A relay's fixed silver contact needs a conducting support that carries 10 A and can be adjusted by bending once the relay's magnet is in place. The support stands on an insulating board 1.6 mm thick, with a round-ended slot 3.3 × 0.74 mm; the contact's 2 mm rivet shank sits 3.6 mm behind the board's back, its 4 mm head may be on either side, and an AWG16 wire is soldered on at the board's front. The same part serves six places, in two rows of three at 7 mm pitch, one row 5.7 mm above the other and all the same way up, 1.2 million a year, takes 0.4 N from the moving contact, and must keep 1.5 mm of air and 2.5 mm of board surface to its neighbour at 250 V.

Brass C260 conducts well enough, solders easily and can be bent to adjust the contact, so the bracket is stamped from 0.76 mm strip. That is 0.02 mm thicker than the slot, for a tight fit. The tail's square corners also bite 0.13 mm into the slot's round ends.

The tail is 3.2 mm wide, 2.43 mm² in section, and carries 10 / 2.43 = 4.1 A/mm². Contact force bends it by only 0.4 × 3.6 / 0.31 = 4.6 MPa, so the setting holds.

Around the 2.1 mm rivet hole the bracket is 5.2 mm wide, to back the contact's head, and 1.8 mm of air remains to the next one. At that width on the board, the surface path would also be 1.8 mm, which is too short. The shoulders that bear on the board are therefore 4.3 mm wide and leave 2.7 mm.

In front, the tail is bent through 111°, past square, so that its end presses on the board. The 1.6 mm straight part is where the wire is soldered.

In the upper row, the tail reaches 2.31 mm down toward the bracket below, which leaves 5.71 - 0.76 - 2.31 = 2.64 mm of board surface between them. A 2.3 mm straight part, bent through 105° to press on the board, would reach 2.98 mm down and leave only 5.71 - 0.76 - 2.98 = 1.97 mm, 0.53 mm less than needed.

The part in FreeCAD (millimetres):

```python
"""Contact bracket. Its shoulders bear on the board's back and its tail is clinched on the front; it is bent to set gap and overtravel.

The origin is the rivet hole's centre, on the face toward which the tail is bent; the board's back is at y = -3.58."""

import FreeCAD as App
import Part
from FreeCAD import Vector
from math import cos, radians, sin

HINGE_Y = 37
HINGE_Z = 23
SWING = 2
ARM_T = 1.9
SPACER_T = 2.6
CONTACT_Y = -27.8
BLADE_T = 0.25
CONTACT_HOLE = 2.1
BRACKET_T, BRACKET_W, BRACKET_TIP, BRACKET_TAIL_W, CLINCH_L = 0.76, 5.2, 2.6, 3.2, 1.6  # 2.6 of board lies between the rows
SHOULDER_W, SHOULDER_L = 4.3, 0.7  # 2.7 of board lies between the poles
CLINCH_R, CLINCH_ANGLE = 0.6, 111  # the bend starts at the slot's mouth
BOARD_Y = 4.2
BOARD_T = 1.6
BLADE_Z = ARM_T + SPACER_T
BOARD_BACK = BOARD_Y + BOARD_T
ARM = App.Placement(Vector(0, HINGE_Y, HINGE_Z), App.Rotation(Vector(1, 0, 0), -SWING))  # released


def on_arm(x, y, z):
    return ARM.multVec(Vector(x, y, z))


REST = on_arm(0, CONTACT_Y, BLADE_Z + BLADE_T / 2)
CLINCH_Y = BOARD_Y - REST.y + CLINCH_R * sin(radians(CLINCH_ANGLE)) + CLINCH_L * cos(radians(CLINCH_ANGLE))
BRACKET_HOLES = [(0, 0, CONTACT_HOLE)]


def mirrored(half):
    return half + [(-x, y, r) for x, y, r in reversed(half)]


def plate(corners, holes, thickness):
    """A flat stamping from its corners, each (x, y, radius), and its holes, each (x, y, diameter)."""
    points = [Vector(x, y, 0) for x, y, _ in corners]
    piece = Part.Face(Part.makePolygon(points + points[:1])).extrude(Vector(0, 0, thickness))
    for x, y, r in corners:
        if r:
            middle = Vector(x, y, thickness / 2)
            piece = piece.makeFillet(r, [e for e in piece.Edges if e.CenterOfMass.distanceToPoint(middle) < 1e-5])
    for x, y, d in holes:
        piece = piece.cut(Part.makeCylinder(d / 2, thickness + 2, Vector(x, y, -1)))
    return piece


def bracket_edge(tail_end):
    shoulder = BOARD_BACK - REST.y
    return mirrored([(BRACKET_TAIL_W / 2, tail_end, 0), (BRACKET_TAIL_W / 2, shoulder, 0), (SHOULDER_W / 2, shoulder, 0),
                     (SHOULDER_W / 2, shoulder + SHOULDER_L, 0.4), (BRACKET_W / 2, shoulder + 2 * SHOULDER_L, 0.4),
                     (BRACKET_W / 2, BRACKET_TIP, 0.5)])


bracket = plate(bracket_edge(CLINCH_Y), BRACKET_HOLES, BRACKET_T)
section = min(bracket.Faces, key=lambda f: f.CenterOfMass.y)
bend, along = Vector(0, CLINCH_Y, -CLINCH_R), Vector(1, 0, 0)
clinch = section.revolve(bend, along, CLINCH_ANGLE)
tail_direction = App.Rotation(along, CLINCH_ANGLE).multVec(Vector(0, -1, 0))
tail = section.rotated(bend, along, CLINCH_ANGLE).extrude(tail_direction * CLINCH_L)

result = bracket.multiFuse([clinch, tail]).removeSplitter()
Part.show(result)
```
